Design a bracket that fixes small units to the cross tubes of a drone's landing gear.

- Datum: the tube's axis. The tube is 22 mm in diameter, anodised, with no holes, and free at one end during assembly.
- Each unit has a flat pad with two M5 threads, 10 mm deep, 21 mm either side of the tube's axis. The pad faces the tube at 22 mm from the axis.
- The units are pumps, a meter and a radar. Some hang below and one stands above.
- Neighbouring brackets sit 38 mm apart along the tube.
- A pump's hose rises past the bracket, leaving 32 mm to that side of the axis.
- The heaviest unit is 0.39 kg, with its centre about 80 mm from the axis. A sideways jolt of 1 g twists the bracket with 0.3 N m.
- Wet, with crop chemicals. 800 a year.

The tube has no holes, so the bracket must grip by friction and still turn into line before tightening. A slit collar does both, and the same part serves above or below the tube.

It is milled from 6061-T6 and anodised. The whole outline, bore and 3 mm slit lie in one profile, 16 mm thick, which leaves room between neighbours at 38 mm. One M4 screw crosses the jaws 19 mm from the axis, through a clearance hole on one side and into a thread on the other.

If each half presses on the tube with only 1 kN, friction of 0.15 holds 2 × 0.15 × 1,000 × 0.011 = 3.3 N m, against 0.3 needed.

The foot is 54 mm wide, which clears the hose, and 5 mm thick, with 5.5 mm holes for the unit's screws.

CAD program (FreeCAD, mm):

```python
"""Hanger. A slit collar on a brace; drawn flat, its foot toward -y."""

import math
import FreeCAD as App
import Part
from FreeCAD import Vector

CLEARANCE = {3: 3.4, 4: 4.5, 5: 5.5, 6: 6.6, 8: 9}
SLIT = 3
BRACE_D = 22
HANGER_W, HANGER_FOOT, HANGER_EAR, HANGER_SCREWS, HANGER_CLAMP, HANGER_JAW = 16, 22, 5, (-21, 21), 19, 7.5


def outline(points, z):
    """A face at height z through corners (x, y, radius)."""
    spots, runs = [Vector(x, y, z) for x, y, r in points], []
    for k, here in enumerate(spots):
        r = points[k][2]
        a = (spots[k - 1] - here).normalize()
        b = (spots[(k + 1) % len(spots)] - here).normalize()
        half = a.getAngle(b) / 2
        reach = r / math.tan(half)
        middle = here + (a + b).normalize() * (r / math.sin(half) - r)
        runs.append((here + a * reach, middle, here + b * reach))
    edges = []
    for run, after in zip(runs, runs[1:] + runs[:1]):
        edges.append(Part.Arc(*run).toShape())
        edges.append(Part.LineSegment(run[-1], after[0]).toShape())
    return Part.Face(Part.Wire(edges))


ear = HANGER_EAR - HANGER_FOOT
half = ((27, -HANGER_FOOT, 1), (27, ear, 1), (13, ear, 3.2), (16, 0, 16), (13, 10, 10), (HANGER_JAW, 13.5, 3.2), (HANGER_JAW, 23, 2))
points = (*half, *((-x, y, r) for x, y, r in reversed(half)))
hanger = outline(points, -HANGER_W / 2).extrude(Vector(0, 0, HANGER_W))

hanger = hanger.cut(Part.makeCylinder(BRACE_D / 2, 2 * HANGER_W, Vector(0, 0, -HANGER_W)))
hanger = hanger.cut(Part.makeBox(SLIT, 30, 2 * HANGER_W, Vector(-SLIT / 2, 0, -HANGER_W)))
for x in HANGER_SCREWS:
    hanger = hanger.cut(Part.makeCylinder(CLEARANCE[5] / 2, HANGER_EAR + 2, Vector(x, -HANGER_FOOT - 1, 0), Vector(0, 1, 0)))
hanger = hanger.cut(Part.makeCylinder(CLEARANCE[4] / 2, 10, Vector(0, HANGER_CLAMP, 0), Vector(1, 0, 0)))
hanger = hanger.cut(Part.makeCylinder(4 / 2, 10, Vector(0, HANGER_CLAMP, 0), Vector(-1, 0, 0)))

result = hanger
Part.show(result)
```
